The tool head of our robot arm has a hatch in its back. Through it a fitter plugs in the gripper's lead and can take out a drive board of 70 mm diameter. We need a lid for that hatch.

The head is 83 mm across. Its hatch is a round hole of 71 mm in a lip 5 mm thick, with six M2 threads on a 76 mm circle. Behind the lip, wiring and plugs begin 12 mm in from the rear face.

The lid carries no load from the arm. It keeps tools and debris off the board, in vacuum and between -40 and +80 °C. Nothing should stand proud that could snag on a satellite. It comes off several times during ground tests, and six are needed a year.

With no load to carry, weight and a snag-free face decide this lid. It is a disc of 83 mm, flush with the head, turned from 6061 and 2 mm thick. That is enough to sink an M2 head: the cone goes 1.1 mm deep and leaves 0.9 mm of metal under it.

A ring on the inside centres the lid while the screws are started. It is 70.85 mm across, 0.15 less than the hatch, because it locates nothing precise and should come out easily after many openings. At 4 mm high it stays within the 5 mm lip, well clear of the plugs. I hollow it to 64 mm to save weight, which leaves a wall of 3.4 mm.

The six sunk screws sit on the given 76 mm circle, with more than 1 mm of rim outside their heads.

CAD program (CadQuery, mm):

```python
"""Head cover. Closes the hatch in the back of the tool head"""

import cadquery as cq

EDGE = 0.3  # lead-in chamfer
COVER_FIT = 0.15  # play of covers, which locate nothing
CLEAR = {2: 2.4, 2.5: 2.9, 3: 3.4, 4: 4.5, 5: 5.5, 6: 6.6}
SUNK_HEAD, SUNK_BELOW = 2.24, 0.1  # ISO 10642: head over thread size; the head lies just under the face
HOUSING_D = 83
HATCH_D = 71
HATCH_PCD = 76
HATCH_PILOT = 4
COVER_T = 2


def countersunk(places, size):
    mouth, hole = SUNK_HEAD * size + 2 * SUNK_BELOW, CLEAR[size]
    return places.cskHole(hole, mouth, 90)


def hatch_screws(body):
    return body.faces("<Z").workplane(origin=(0, 0, 0)).polarArray(HATCH_PCD / 2, 30, 360, 6)


cover = (
    cq.Workplane("XY", origin=(0, 0, -COVER_T))
    .circle(HOUSING_D / 2)
    .extrude(COVER_T)
    .faces("|Z")
    .edges()
    .chamfer(EDGE)
    .faces(">Z")
    .workplane(origin=(0, 0, 0))
    .circle((HATCH_D - COVER_FIT) / 2)
    .circle((HATCH_D - 7) / 2)
    .extrude(HATCH_PILOT)
    .faces(">Z")
    .edges()
    .chamfer(EDGE)
)
cover = countersunk(hatch_screws(cover), 2)

result = cover
```
